A switching arm for a 63 A breaker pole turns 17.5° on a 3 mm pin and carries a silver tip 1 mm thick and 4 mm long, centred 20 mm behind the pin, which must open at least 5.5 mm from a fixed tip. On the side away from the tips a 3.6 mm spring presses with about 15 N, 7 mm behind the pin and 2.1 mm off its axis, and a copper braid 4 mm wide, which should flex as little as possible, needs 4.5 mm of flat for its weld; the arc must run off the arm's end to a runner 26 mm behind the pin. If the tips weld, a lug pulls on the tip side 13 mm behind the pin with up to about 240 N, and the yearly need is 120,000, six for each switch.

Current, spring force and tearing load all go through this arm, so it is blanked from 2.5 mm copper strip, 5 mm deep in the direction of the loads. At the spring's seat 4.6 mm remain: 63/(4.6 × 2.5) = 5.5 A/mm².

On a weld, 240 N at 13 mm means 156 N at the tip. Over the 7 mm between lug and tip that gives 156 × 7/10.4 = 105 MPa of bending. Soft copper yields at about 60 MPa and would stay bent; half-hard copper bears 180 MPa. So the strip must be half-hard, and the tip brazed between electrodes, not in a furnace, which would soften the whole arm. Even so the copper beside the tip goes soft, and at 60 MPa it bears the load only within 60 × 10.4/156 = 4 mm of the tip's middle. So cooled jaws must grip the arm up to 16 mm from the pin during a short braze, and the hardness from there to the lug is still to be checked on the first brazed arms.

The open gap is smallest at the tip's near edge, 18 mm from the pin, and is 5.6 mm there. Just past the tip the end slopes away to a point 24 mm from the pin. Open, it stands about 3 mm from the runner, so the arc can cross.

The spring sits in a pocket 3.9 mm wide between two ears. The braid's flat lies beside the 7 mm eye, where the arm moves least. The copper stays bare for brazing and welding.

The model, in build123d:

```python
"""Moving contact. The braid is welded on the shoulder beside its eye, where it moves least."""

from math import atan2, cos, degrees, hypot, radians, sin, tan
from build123d import *

CUT = Mode.SUBTRACT
PLAY = 0.1  # of the hole round its pin
MAIN_PIN_D = 3
OPENING = 17.5
CONTACT_W, CONTACT_T, CONTACT_ARM, CONTACT_EYE, TIP = 5, 2.5, 20, 7, (1, 4, 3.5)
BRAID_WELD = 4.5
SPRING_ARM, SPRING_SEATS = -7, (2.1, 8.1)


def polar(r, angle, centre=(0, 0)):
    return (centre[0] + r * cos(radians(angle)), centre[1] + r * sin(radians(angle)))


def turned(point, angle, centre=(0, 0)):
    """A point given about the centre, turned about it."""
    return polar(hypot(*point), degrees(atan2(point[1], point[0])) + angle, centre)


def outline(points, on=Plane.XY, r=0):
    """A closed outline through (x, y) or (x, y, corner radius)."""
    spots = [Vector(p[0], p[1]) for p in points]
    if sum(a.cross(b).Z for a, b in zip(spots, spots[1:] + spots[:1])) < 0:
        return outline(points[::-1], on, r)
    corners = []
    for k, spot in enumerate(spots):
        radius = points[k][2] if len(points[k]) > 2 else r
        back, ahead = (spots[k - 1] - spot).normalized(), (spots[(k + 1) % len(spots)] - spot).normalized()
        if radius:
            half = radians(back.get_angle(ahead)) / 2
            crown = spot + (back + ahead).normalized() * (radius / sin(half) - radius)
            corners.append((spot + back * radius / tan(half), crown, spot + ahead * radius / tan(half)))
        else:
            corners.append((spot,))
    with BuildSketch(on) as sketch:
        with BuildLine():
            for last, corner in zip(corners[-1:] + corners, corners):
                if (corner[0] - last[-1]).length > 1e-5:
                    Line(last[-1], corner[0])
                if len(corner) > 1:
                    ThreePointArc(*corner)
        make_face()
    return sketch.sketch


def discs(d, spots=((0, 0),), on=Plane.XY):
    with BuildSketch(on) as sketch:
        with Locations(*spots):
            Circle(d / 2)
    return sketch.sketch


edge, end, seat = CONTACT_W / 2, -CONTACT_ARM - TIP[1], SPRING_SEATS[0]
horn, corner, seat_half, notch_half, back = 1.7, 1, 1.95, 2.1, edge + 0.8
notch = [(edge, SPRING_ARM - 4), (back, SPRING_ARM - 3.2), (back, SPRING_ARM - notch_half), (seat, SPRING_ARM - seat_half),
         (seat, SPRING_ARM + seat_half), (back, SPRING_ARM + notch_half)]
shoulder = [(*turned((BRAID_WELD + corner, CONTACT_EYE / 2), -OPENING), corner), turned((0, CONTACT_EYE / 2), -OPENING)]
with BuildPart() as part:
    extrude(outline([(-edge, 0), (-edge, end + horn), (0, end, corner), (edge, end, corner), *notch, *shoulder]), CONTACT_T / 2, both=True)
    extrude(discs(CONTACT_EYE), CONTACT_T / 2, both=True)
    extrude(discs(MAIN_PIN_D + PLAY), CONTACT_T, both=True, mode=CUT)

result = part.part
```
